- Body of the lamp below a crawler's camera; carries an LED board and sheds its heat, 2.6 W. 150 a year.
- Datum: x = 0 at the lamp's front joint, rearward positive; z from the carrier's face, away from it; y across.
- Carrier: flat pad, y = ±15, x = -2 to 27. Socket at (7, 0) for a 7 mm plug 6.5 long, ringed by an O-ring in a groove 12 across. M4 thread at (16, 0). Two 3 mm pins at (16, ±11) stand 5 out.
- LED board: 57.4 x 13.4 x 1.6, centred at z = 14.2, screws M2 at (±11, 17).
- Lens holder in front: 67 wide, 29 high, arched, on a 0.5 gasket, M2.5 screws at (±12, 4) and (±12, 24).
- Room: keep within z = 38, above joint ridges when the lift is folded.
- Flooded often; changed on site with one tool.

This lamp gets knocked and drowned, so changing it has to be simple: one M4 screw runs through from the far side. Two reamed holes, 6 deep, find the carrier's pins before the plug meets its socket, so the contacts aren't used to line things up.

The body has the lens holder's outline, 67 by 29, and is 26 long. A pocket 58 x 14 and 4 deep seats the board flat on the metal, which takes the LEDs' heat. Grooves along both ends add surface for air or water. Aluminium 6061 conducts well and mills easily.

From the pocket a 6 mm hole runs back and meets a 4.5 mm hole up from the foot, which opens to 7 for the plug. The foot stays flat round it, so the carrier's O-ring closes the only way in from that side.

The screw's head sits in a 7.5 counterbore. The rear edge is sloped off. It is milled from a block, as 150 a year doesn't pay for a die.

The part in FreeCAD (millimetres):

```python
"""Lower lamp."""

import FreeCAD as App
import Part
from FreeCAD import Vector
from math import asin, cos, degrees, radians, sin, tan

WIRE_X, LAMP_SCREW_X, LAMP_DOWEL_Y, LAMP_DOWEL_L = -27, -18, 11, 10  # a dowel on each side of its screw locates each lamp, and enters before the plug
LAMP_WAY = 7
LAMP_PLUG_L = 6.5
LENS_PITCH = 22
LAMP_R = 11.5
LAMP_H = 29
LOWER_L = 26
FLUTE_START, FLUTE_W = 10, 3.4
SIDE_FLUTES = [(30, 4.5, FLUTE_W), (31.6, 13.5, 6)]  # floor, height, width
LOWER_X = -34
LED_POCKET, LED_Z, LED_DEEP, LAMP_SEAT = (58, 14), 14.2, 4, 23.5
WAY_Z = 10.5
BEZEL_SCREWS, LED_SCREWS = [(y, z) for y in (-12, 12) for z in (4, 24)], [(-11, 17), (11, 17)]
X, Y, Z = Vector(1, 0, 0), Vector(0, 1, 0), Vector(0, 0, 1)
SIDES = (-1, 1)
PITCH = {1.6: 0.35, 2: 0.4, 2.5: 0.45, 3: 0.5, 4: 0.7, 5: 0.8, 6: 1, 8: 1, 12: 1, 33: 0.75}  # M8, M12 and M33 are fine threads
CLEAR = {1.6: 1.8, 2: 2.4, 2.5: 2.9, 3: 3.4, 4: 4.5, 5: 5.5, 6: 6.6}
LEAD_IN = 0.3
POINT = 1 / tan(radians(70))


def polar(r, angle):
    return r * cos(radians(angle)), r * sin(radians(angle))


def bore(d, depth):
    return Part.makeCylinder(d / 2, depth, Vector(0, 0, -depth))


def drilled(d, depth, flat=False):
    hole = bore(d, depth)
    if flat:
        return hole
    return hole.fuse(Part.makeCone(d / 2, 0, d / 2 * POINT, Vector(0, 0, -depth), Vector(0, 0, -1))).removeSplitter()


def tapped(d, depth):
    """A blind thread, drilled two pitches deeper."""
    core = round(d - PITCH[d], 2)
    return bore(d, depth).fuse(drilled(core, depth + 2 * PITCH[d])).removeSplitter()


def stepped(*steps):
    """A hole of flat steps (diameter, depth from the mouth)."""
    hole = bore(*steps[0])
    for step in steps[1:]:
        hole = hole.fuse(bore(*step))
    return hole.removeSplitter()


def seat(*steps):
    """A stepped hole with a lead-in, for a bearing, a seal or a pin."""
    r = steps[0][0] / 2
    lead = Part.makeCone(r, r + LEAD_IN, LEAD_IN, Vector(0, 0, -LEAD_IN))
    return stepped(*steps).fuse(lead).removeSplitter()


def holes(shape, out, *mouths):
    """That hole at each mouth, in a face that looks toward out."""
    turn = App.Rotation(Z, out)
    return [shape.transformed(App.Placement(Vector(*p), turn).toMatrix()) for p in mouths]


def slot(centre, along, across, length, width):
    """A flat face with round ends, length overall."""
    a, r, tip = along * ((length - width) / 2), across * (width / 2), along * (length / 2)
    edges = [
        Part.LineSegment(centre - a - r, centre + a - r),
        Part.Arc(centre + a - r, centre + tip, centre + a + r),
        Part.LineSegment(centre + a + r, centre - a + r),
        Part.Arc(centre - a + r, centre - tip, centre - a - r),
    ]
    return Part.Face(Part.Wire([e.toShape() for e in edges]))


def lamp_face():
    rise = LAMP_H - 2 * LAMP_R
    arch = LAMP_R + (LENS_PITCH**2 + rise**2) / (2 * rise)
    y, z = polar(LAMP_R, 90 - degrees(asin(LENS_PITCH / (arch - LAMP_R))))
    foot_l, foot_r = Vector(0, -LENS_PITCH, 0), Vector(0, LENS_PITCH, 0)
    top_l, top_r = Vector(0, -LENS_PITCH - y, LAMP_R + z), Vector(0, LENS_PITCH + y, LAMP_R + z)
    edges = [
        Part.LineSegment(foot_l, foot_r),
        Part.Arc(foot_r, Vector(0, LENS_PITCH + LAMP_R, LAMP_R), top_r),
        Part.Arc(top_r, Vector(0, 0, LAMP_H), top_l),
        Part.Arc(top_l, Vector(0, -LENS_PITCH - LAMP_R, LAMP_R), foot_l),
    ]
    return Part.Face(Part.Wire([e.toShape() for e in edges]))


length = LOWER_L
at = LOWER_X

lamp = lamp_face().extrude(X * length)
corners = [(length - 10, LAMP_H), (length, LAMP_H - 14), (length, LAMP_H), (length - 10, LAMP_H)]
slope = Part.Face(Part.makePolygon([Vector(x, -40, z) for x, z in corners]))
lamp = lamp.cut(slope.extrude(Y * 80))

run = length - FLUTE_START
for s in SIDES:  # cooling grooves
    for y, z, width in SIDE_FLUTES:
        lamp = lamp.cut(slot(Vector(length, s * y, z), X, Z, 2 * run, width).extrude(Y * (5 * s)))

lamp = lamp.cut(slot(Vector(0, 0, LED_Z), Y, Z, *LED_POCKET).extrude(X * LED_DEEP))

for cutters in (
    holes(tapped(2.5, 6.5), -X, *[(0, y, z) for y, z in BEZEL_SCREWS]),
    holes(tapped(2, 5.2), -X, *[(LED_DEEP, y, z) for y, z in LED_SCREWS]),
    holes(drilled(6, WIRE_X - at - LED_DEEP + 2), -X, (LED_DEEP, 0, WAY_Z)),  # the wires' way
    holes(drilled(4.5, WAY_Z), -Z, (WIRE_X - at, 0, 0)),
    holes(drilled(LAMP_WAY, LAMP_PLUG_L, flat=True), -Z, (WIRE_X - at, 0, 0)),
    holes(stepped((7.5, LAMP_H - LAMP_SEAT), (CLEAR[4], LAMP_H)), Z, (LAMP_SCREW_X - at, 0, LAMP_H)),
    holes(seat((3.03, LAMP_DOWEL_L / 2 + 1)), -Z, *[(LAMP_SCREW_X - at, s * LAMP_DOWEL_Y, 0) for s in SIDES]),
):
    for cutter in cutters:
        lamp = lamp.cut(cutter)

result = lamp.removeSplitter()
Part.show(result)
```
